Two of these hold a robot's battery down, even if the robot tips over. The battery weighs 6.5 kg, so upside down each one carries 32 N.

Datum: the floor under the battery's middle, y along its length. The battery is 340 mm long and 140 mm high, and it stands on two 6 mm foam pads, squeezed so that its underside is 4.5 mm above the floor. On its top goes a foam pad 320 x 20 mm, 6 mm thick, to be squeezed to 4.5 mm. M5 studs stand up from the floor at y ±185, and the side walls are at y ±228. The two parts sit 70 mm apart, centre to centre, with a handle and plugs 25 mm wide between them.

The hull is closed but can get damp. The battery must come out with a spanner. 400 a year.

The part must reach over the battery and press a pad by a set amount. I make it a hat-shaped strip of 1.5 mm DC01, cut by laser and bent five times, then zinc plated against damp.

Inside it is 149 mm high: 4.5 mm under the battery, 140 mm of battery and 4.5 mm of squeezed pad. The feet seat hard on the floor, so the height sets the squeeze and the nuts' tightness doesn't. The legs stand 341 mm apart, 0.5 mm clear of each end of the battery, and stop it from sliding lengthwise.

The strip is 20 mm wide, like the pad, which leaves 50 mm between the two straps for handle and plugs. A flat bridge would be too limp: a pad that can carry the battery pushes back with at least 32 N, and 32 N spread along a flat bridge lifts its middle by 2.8 mm even with stiff ends, more than the 1.5 mm squeeze. So the bridge has a lip 15 mm high and 320 mm long, turned up along the edge away from the handle, between the upper bends. That makes it over 100 times as stiff, and the same 32 N lifts its middle by only about 0.2 mm, with its twist and yielding ends counted in.

The lip's bend lies outside the 20 mm, so the pad keeps its flat seat. One of the two straps goes on turned half round, so that both lips stand away from the handle.

Each foot has a 5.5 mm hole for its stud and ends at y 194, well short of the wall.

CAD program (FreeCAD, mm):

```python
"""Battery strap."""

import FreeCAD as App
import Part
from FreeCAD import Vector

CLEAR = {3: 3.4, 4: 4.5, 5: 5.5, 6: 6.6, 8: 9}  # ISO 273 medium clearance holes
FLOOR_Z = 108
FLOOR_T = 1.5
FLOOR_TOP = FLOOR_Z + FLOOR_T
PAD_W = 20
PAD_GAP = 4.5
BATTERY = (112, 340, 140)
BATTERY_Z = FLOOR_TOP + PAD_GAP
BATTERY_TOP = BATTERY_Z + BATTERY[2]
STRAP_T = 1.5
STRAP_STUD_Y = 185
STRAP_END = 194
STRAP_LIP_H, STRAP_LIP_L = 15, 320  # stiffens the bridge, and ends short of the upper bends


def outline(corners):
    """A face through right-angled corners (point, radius), sharp where the radius is 0."""
    bends = []
    for i, (p, radius) in enumerate(corners):
        a = (corners[i - 1][0] - p).normalize()
        b = (corners[(i + 1) % len(corners)][0] - p).normalize()
        middle = p + (a + b) * (radius * (1 - 0.5 ** 0.5))
        bends.append((p + a * radius, middle, p + b * radius))
    edges = []
    for i, (start, middle, end) in enumerate(bends):
        edges.append(Part.LineSegment(bends[i - 1][2], start).toShape())
        if corners[i][1] > 0:
            edges.append(Part.Arc(start, middle, end).toShape())
    return Part.Face(Part.Wire(edges))


def beside(line, way, axis):
    """The line that runs at that distance to the left of a line of points with square bends, seen against the axis."""
    normals = [axis.cross(b - a).normalize() for a, b in zip(line, line[1:])]
    mitres = [normals[0], *(a + b for a, b in zip(normals, normals[1:])), normals[-1]]
    return [p + m * way for p, m in zip(line, mitres)]


def folded(line, t, axis):
    """The section of a sheet of thickness t that lies to the left of the line, bent to a radius of t inside."""
    other = beside(line, t, axis)
    left = [(b - a).cross(c - b).dot(axis) > 0 for a, b, c in zip(line, line[1:], line[2:])]
    near = [(p, 2 * t if turn else t) for p, turn in zip(line[1:], left)]
    far = [(p, t if turn else 2 * t) for p, turn in zip(other[1:], left)]
    return outline([(line[0], 0), *near, (line[-1], 0), (other[-1], 0), *far[::-1], (other[0], 0)])


leg, top = BATTERY[1] / 2 + 0.5, BATTERY_TOP + PAD_GAP - FLOOR_TOP
edge = PAD_W / 2 + 2 * STRAP_T  # the lip's outside; its bend starts where the pad ends

line = [(-STRAP_END, 0), (-leg, 0), (-leg, top), (leg, top), (leg, 0), (STRAP_END, 0)]
section = folded([Vector(-PAD_W / 2, y, z) for y, z in line], STRAP_T, Vector(1, 0, 0))
strap = section.extrude(Vector(PAD_W, 0, 0))

line = [(0, top), (edge, top), (edge, top + STRAP_LIP_H)]
section = folded([Vector(x, STRAP_LIP_L / 2, z) for x, z in line], STRAP_T, Vector(0, -1, 0))
lip = section.extrude(Vector(0, -STRAP_LIP_L, 0))
strap = strap.fuse(lip).removeSplitter()

for y in (-STRAP_STUD_Y, STRAP_STUD_Y):
    strap = strap.cut(Part.makeCylinder(CLEAR[5] / 2, 3 * STRAP_T, Vector(0, y, -STRAP_T)))

result = strap
Part.show(result)
```
